Between the arms of a spraying hexacopter, the two 2 mm plates of its hub must be held 40 mm apart. Five of these parts help to do it, each standing square to the plates at a point 100 mm from the hub's centre, where an M3 × 8 screw comes through each plate on the part's axis and is tightened to 1 N·m, a pull of about 1.7 kN. A circle of 20 mm is free around that axis, damp spray mist reaches the part, and the yearly need is 1,500.

The screws' pull is the main load, and it only squeezes the post. A 7 mm round bar with an M3 hole keeps 31 mm² of metal, so 1.7 kN gives about 54 MPa, far below the 240 MPa yield of 6061-T6. That diameter also leaves 2 mm of wall round the thread and stays well inside the free circle.

The length of 40 mm sets the gap between the plates, so both ends are faced on the lathe after sawing. Bright bar already has the right outside, and 1,500 a year suits a simple turned part.

Each end is threaded 8 mm deep, and the drilled core goes 2 mm deeper to give the tap room. The screw uses 6 mm, twice its diameter, which suits a thread in aluminium. Small chamfers of 0.3 mm keep burrs from holding the plates off the faces. Anodising keeps the mist from corroding the posts.

The part in CadQuery (millimetres):

```python
"""Hub post."""

import cadquery as cq

M3_CORE = 2.5
HUB_GAP = 40
POST_D = 7
POST_THREAD = 8

result = (
    cq.Workplane("XY")
    .circle(POST_D / 2)
    .extrude(HUB_GAP)
    .edges("%CIRCLE")
    .chamfer(0.3)
    .faces(">Z")
    .workplane()
    .cboreHole(M3_CORE, 3, POST_THREAD, POST_THREAD + 2)  # M3
    .faces("<Z")
    .workplane()
    .cboreHole(M3_CORE, 3, POST_THREAD, POST_THREAD + 2)
)
```
